Needed: the fixed outer member of an orbital gear set in a hydraulic motor, 5,000 a year.

A four-lobed rotor, 3.48 mm wide, rolls inside it, its centre on a circle of 2.5 mm radius. The rotor's outline is generated by five circles of 11 mm radius, centred 26.8 mm from the main axis, with 0.015 mm of play. Its tips reach 18.3 mm from its own centre. The rotor needs 0.02 mm of side play between two flat plates.

From the main axis, in mm, angles anticlockwise seen from the rear:
- rotor chambers centred at 90° and every 72°;
- three M8 screws, radius 22, at 54°, 198° and 342°, in holes that lead to the drain;
- two 6 mm oil ways, radius 22, at 126° and 270°;
- 3 mm dowels, radius 23.8, at 107° and 289°, which must centre this part;
- O-ring 54 x 1.5 at the rear joint; the front plate carries its own, which seals on this part's front face.

The chambers work at 100 bar, with peaks of 200, in filtered mineral oil. A guard tube of 70 mm bore surrounds the motor.

The rotor fixes the working surface: five round lobes of 11 mm radius on a 26.8 mm circle, with their tips 15.8 mm from the axis. Between them I draw root arcs tangent to the lobes, at radius 21.3. The rotor's tips reach 20.8, so they pass 0.5 mm clear.

Screws and oil ways sit behind the lobes, where the ring is broadest. The wall from a screw hole to the lobe's tip is 2 mm.

The ring is 100Cr6, turned, drilled and broached to its profile. Hardening it throughout would distort it, so only the lobes' skin is induction hardened. Both faces are then ground to 3.5 mm, which gives the rotor its side play. Rings and rotors are paired by measurement.

Dowel holes are reamed to 3.02 mm, since they centre the profile. The outside is 60 mm, and the rear face has a vented O-ring groove.

CAD program (CadQuery, mm):

```python
"""Gear ring. The fixed half of the gear set."""

from math import atan2, cos, degrees, radians, sin
import cadquery as cq

BODY_D = 60
GEAR_W = 3.5
LEAD_IN = 0.4  # at the mouths of the dowel holes
ROTOR_LOBES = 4
RING_LOBES = ROTOR_LOBES + 1
LOBE_CIRCLE_R, LOBE_R = 26.8, 11  # broad lobes keep their contact pressure to 1500 MPa at 100 bar
RING_ROOT_R = 21.3
ROTOR_ANGLE = 90  # where the rotor stands in its orbit, one lobe deep in a chamber
CHAMBER_ANGLES = [ROTOR_ANGLE + k * 360 / RING_LOBES for k in range(RING_LOBES)]
LOBE_ANGLES = [a + 180 / RING_LOBES for a in CHAMBER_ANGLES]
STACK_R = 22
WAY_ANGLES = (LOBE_ANGLES[0], LOBE_ANGLES[2])  # ports A and B
SCREW_ANGLES = (LOBE_ANGLES[1], LOBE_ANGLES[3], LOBE_ANGLES[4])
WAY_D = 6
SCREW_HOLE_D = 8.4  # ISO 273, fine
O_GROOVE = (53.8, 57.8, 1.15)  # inside, outside, depth
VENT_W, VENT_DEPTH = 1.6, 0.4  # from each O-ring to the screw holes, and so to the drain: no joint stands at working pressure
VENT_ENDS = (STACK_R + 3, sum(O_GROOVE[:2]) / 4)
DOWEL_R, DOWEL_ASIDE = 23.8, 19  # degrees beside the oil ways
DOWELS = [(DOWEL_R, WAY_ANGLES[0] - DOWEL_ASIDE), (DOWEL_R, WAY_ANGLES[1] + DOWEL_ASIDE)]
DOWEL_FIT_D, DOWEL_HOLE_D = 3.02, 3.1  # reamed in this ring; drilled in its neighbours, and used here only to size the chamfer


def polar(r, angle):
    return (r * cos(radians(angle)), r * sin(radians(angle)))


def ring_opening():
    """The gear ring's opening: five round lobes, joined by root arcs that are tangent to them."""
    half, reach = 180 / RING_LOBES, RING_ROOT_R + LOBE_R
    root_centre = (reach**2 - LOBE_CIRCLE_R**2) / (2 * (reach - LOBE_CIRCLE_R * cos(radians(half))))
    lobe, root = cq.Vector(*polar(LOBE_CIRCLE_R, half)), cq.Vector(root_centre, 0)
    meet = lobe + (root - lobe).normalized() * LOBE_R
    r, a = meet.Length, degrees(atan2(meet.y, meet.x))
    outline = cq.Workplane("XY").moveTo(*polar(r, CHAMBER_ANGLES[0] - a))
    for chamber in CHAMBER_ANGLES:
        outline = outline.threePointArc(polar(RING_ROOT_R, chamber), polar(r, chamber + a))
        outline = outline.threePointArc(polar(LOBE_CIRCLE_R - LOBE_R, chamber + half), polar(r, chamber + 2 * half - a))
    return outline.close().extrude(GEAR_W)


def o_ring_groove(face_z):
    """Face groove for an O-ring 54 x 1.5, vented to the three screw holes."""
    inside, outside, depth = O_GROOVE
    face = cq.Workplane("XY", origin=(0, 0, face_z))
    groove = face.circle(outside / 2).circle(inside / 2).extrude(-depth)
    start, end = VENT_ENDS
    for a in SCREW_ANGLES:
        vent = (
            cq.Workplane("XY", origin=(0, 0, face_z))
            .pushPoints([polar((start + end) / 2, a)])
            .slot2D(end - start + VENT_W, VENT_W, a)
            .extrude(-VENT_DEPTH)
        )
        groove = groove.union(vent)
    return groove


ring = cq.Workplane("XY").circle(BODY_D / 2).extrude(GEAR_W).cut(ring_opening())

# The screws, the oil ways and the dowels pass through every plate.
ring = (
    ring.faces(">Z").workplane(origin=(0, 0, 0))
    .pushPoints([polar(STACK_R, a) for a in SCREW_ANGLES]).hole(SCREW_HOLE_D)
    .pushPoints([polar(STACK_R, a) for a in WAY_ANGLES]).hole(WAY_D)
    .pushPoints([polar(*at) for at in DOWELS]).hole(DOWEL_FIT_D)
)

# Chamfers the dowel holes in the face at z = 0, which meets the dowels first.
ring = (
    ring.faces("<Z").edges(cq.selectors.RadiusNthSelector(0))
    .chamfer((DOWEL_HOLE_D - DOWEL_FIT_D) / 2 + LEAD_IN)
)

result = ring.cut(o_ring_groove(GEAR_W))
```
